Five upright blades shake sideways together, ±5 mm at 1.5 Hz, to sort a crowd of wet 50 x 125 mm bottles into lanes of 54 mm pitch. They hang from two 25 mm sleeves that run across the bed, 280 mm above the conveyor, one at x = 0 and one 210 mm downstream. Two cross sheets tie the blades together: their near faces stand at x = −20 and x = 230 mm, from 136 to 275 mm above the conveyor. Fixed lane dividers 2 mm thick begin at x = 330 mm. A bottle may push the free nose with 10 N, which should bend it by less than about half a millimetre. 200 blades are needed a year.

The blade continues a 2 mm lane divider, but it is 3 mm thick, for stiffness: at 54 mm pitch that leaves 51 mm for a 50 mm bottle. I laser-cut it from 304 and weld it to sleeves and cross sheets.

The guiding part runs from x = −60 to 305 mm, 25 mm short of the fixed dividers. It starts 4 mm above the conveyor and ends at 135 mm, 10 mm over the caps. Its corners are rounded to 12 mm so that no bottle meets a point.

Two ears, 40 mm wide, rise to the sleeves, and their outer edges meet the cross sheets. Those hold the ears almost down to the caps, so only the lowest 132 mm is free to bend. But a push on the foot has to pass through an ear only 40 mm wide. In 2 mm sheet like the divider's, 10 N at the foot would bend the blade about 0.7 mm if the working width spreads at 45° below the ear, and 1.5 mm if it stays at 40 mm. Either way 2 mm misses the half millimetre. Sheet of 3 mm is 1.5³ = 3.4 times as stiff: it bends between 0.7 / 3.4 = 0.2 mm and 1.5 / 3.4 = 0.44 mm, which meets it. The sleeve holes are 25.3 mm, so all five blades thread on before welding.

The part in CadQuery (millimetres):

```python
"""Agitator blade. A divider's moving nose, welded on both sleeves and both cross sheets. 10 N at the foot bend it by 0.2 to 0.44; in the dividers' 2 mm sheet it would be 0.7 to 1.5."""

import cadquery as cq

BOTTLE_H = 125
PLATE_T = 3  # the fixed dividers have 2
SLIP = 0.3
PLATE_LOW = 4
AGITATOR_TOP = 310
BAR_H = 60
BAR_Z = AGITATOR_TOP - BAR_H / 2
SLEEVE_D = 25
EYE_R = 20
AGITATOR_SLIDE_X, BLADE_X, BLADE_TOP = (-3130, -2920), (-3190, -2825), BOTTLE_H + 10

x0 = AGITATOR_SLIDE_X[0]
eyes = [(x - x0, BAR_Z) for x in AGITATOR_SLIDE_X]

# The arms are slots whose lower ends lie within the blade
arm_low = BLADE_TOP - EYE_R
arms = [(x, (arm_low + z) / 2) for x, z in eyes]

blade = (
    cq.Workplane("XZ", origin=(0, PLATE_T / 2, 0))
    .moveTo(sum(BLADE_X) / 2 - x0, (PLATE_LOW + BLADE_TOP) / 2)
    .rect(BLADE_X[1] - BLADE_X[0], BLADE_TOP - PLATE_LOW)
    .extrude(PLATE_T)
    .edges("|Y")
    .fillet(12)
    .pushPoints(arms)
    .slot2D(BAR_Z - arm_low + 2 * EYE_R, 2 * EYE_R, 90)
    .extrude(PLATE_T)
)
holes = (
    cq.Workplane("XZ", origin=(0, PLATE_T, 0))
    .pushPoints(eyes)
    .circle((SLEEVE_D + SLIP) / 2)
    .extrude(2 * PLATE_T)
)

result = blade.cut(holes)
```
